Two rope reels sit back to back on a drive's flange. Two like hub halves carry them; design one half. Heights count from the joint between the halves.

- Flange: 34.85 mm across, with its face at 12.6 mm. It has a 12 mm pilot, 2 mm high, and eight M4 threads on a 24 mm circle. One set of screws holds both halves, and the heads must not stand out.
- Reel bushes to be seated: bore 35.91 mm from 0 to 2.9, and bore 56.91 mm from 9.2 to 12.1, with a flange of 63.6 mm.
- A spiral spring 6 mm wide lies between the bushes. Its inner coil is 40.8 mm across and ends in a hooked tab.
- The hub hauls the reel by a 4 mm pin, 34.3 mm from the axis, which ends at 14.1. The reel must be free to run 315° ahead.
- Peak torque 18 N m, in sea water. 80 a year.

Nearly every surface is round, so the half is turned from 6061-T6 bar and finished on the mill. Seats of 36 and 57 mm take the bushes with a press fit. Between them a 39.4 mm arbor carries the spring, whose tab hooks into a 7 × 3.6 mm slot.

The 2 mm cheek is cut back to 32.2 mm radius, just outside the bush's flange, except for one tooth. Its hollow flanks fit the pin and stop it 22.5° either side of the tooth's middle, which leaves 315° free. The tooth ends at 35.3 mm radius and so covers 3 mm of the pin. At 18 N m the pin presses with 525 N on 3 × 2 mm, or about 87 MPa.

A recess of 35.4 mm, 1.5 deep, does two jobs. On one half it slips over the flange, while the 12 mm bore centres on the pilot. On the other half it sinks the screw heads, together with 1.5 mm counterbores. So both halves can be the same piece.

The model, in CadQuery:

```python
"""Reel hub. Half of the hub: two bush seats with the spring's arbor between them, and a cheek with one tooth."""

import math
import cadquery as cq

CLEAR = {2.5: 2.9, 3: 3.4, 4: 4.5, 5: 5.5, 6: 6.6, 8: 9}  # clearance holes
FLANGE_PCD, FLANGE_SCREWS = 24, 8
PILOT_D = 12
REEL_PLAY = 0.1
REEL_BORE, REEL_CHAMBER, REEL_LAND, CHEEK_Z = 40, 61, 2, 10.3  # a reel runs in its bore and in the mouth of its spring chamber
INNER_BUSH = (36, REEL_BORE, 46)
OUTER_BUSH = (57, REEL_CHAMBER, 63.6)
REEL_BUSH_FLANGE = 0.8
HUB_ARBOR = 39.4
HUB_CHEEK = 2
HUB_RECESS = (35.4, 1.5)
HUB_SINK = (8, 1.5)
DOG, DOG_R, DOG_STOP = (4, 10), 34.3, 22.5  # the reel's pin meets the hub's tooth this far either side of its middle
TAB_SLOT = (7, 3.6)


def polar(r, angle):
    return r * math.cos(math.radians(angle)), r * math.sin(math.radians(angle))


def circle_of(d, count, start=0):
    """Places on a bolt circle."""
    return [polar(d / 2, start + k * 360 / count) for k in range(count)]


def broken(profile):
    """The corners of a half section (r, z); a third number chamfers that corner."""
    points = []
    for before, corner, after in zip(profile[-1:] + profile[:-1], profile, profile[1:] + profile[:1]):
        if len(corner) == 2:
            points.append(corner)
            continue
        for other in (before, after):
            share = corner[2] / math.dist(corner[:2], other[:2])
            points.append(tuple(a + (b - a) * share for a, b in zip(corner[:2], other)))
    return points


FLANGE_HOLES = circle_of(FLANGE_PCD, FLANGE_SCREWS, 22.5)
REEL_LIFT = REEL_BUSH_FLANGE + REEL_PLAY
REEL_BUSH_L = REEL_LIFT + REEL_LAND
HUB_H = CHEEK_Z + 2 * REEL_LIFT + HUB_CHEEK
TOOTH_R = DOG_R + 1
CHEEK_FACE = HUB_H - HUB_CHEEK
REEL_HUB = [(PILOT_D / 2, 0), (INNER_BUSH[0] / 2, 0, 0.3), (INNER_BUSH[0] / 2, REEL_BUSH_L), (HUB_ARBOR / 2, REEL_BUSH_L), (HUB_ARBOR / 2, CHEEK_FACE - REEL_BUSH_L),
            (OUTER_BUSH[0] / 2, CHEEK_FACE - REEL_BUSH_L, 0.3), (OUTER_BUSH[0] / 2, CHEEK_FACE), (TOOTH_R, CHEEK_FACE), (TOOTH_R, HUB_H),
            (HUB_RECESS[0] / 2, HUB_H), (HUB_RECESS[0] / 2, HUB_H - HUB_RECESS[1]), (PILOT_D / 2, HUB_H - HUB_RECESS[1], 0.3)]

flank = DOG_STOP + math.degrees(REEL_PLAY / DOG_R)
inner = DOG_R - DOG[0] / 2 - REEL_PLAY
outer = DOG_R + DOG[0] / 2 + REEL_PLAY

dog_track = (
    cq.Workplane("XY")
    .moveTo(*polar(inner, flank))
    .threePointArc((-inner, 0), polar(inner, -flank))
    .tangentArcPoint(polar(outer, -flank), relative=False)
    .threePointArc((-outer, 0), polar(outer, flank))
    .tangentArcPoint(polar(inner, flank), relative=False)
    .close()
    .extrude(HUB_H)
)
tab_slot = cq.Workplane("XY").center(-REEL_BORE / 2, 0).slot2D(*TAB_SLOT).extrude(HUB_H)

result = (
    cq.Workplane("XZ")
    .polyline(broken(REEL_HUB))
    .close()
    .revolve(360, (0, 0, 0), (0, 1, 0))
    .cut(dog_track)
    .cut(tab_slot)
    .copyWorkplane(cq.Workplane("XY", origin=(0, 0, HUB_H - HUB_RECESS[1])))
    .pushPoints(FLANGE_HOLES)
    .cboreHole(CLEAR[4], *HUB_SINK)
)
```
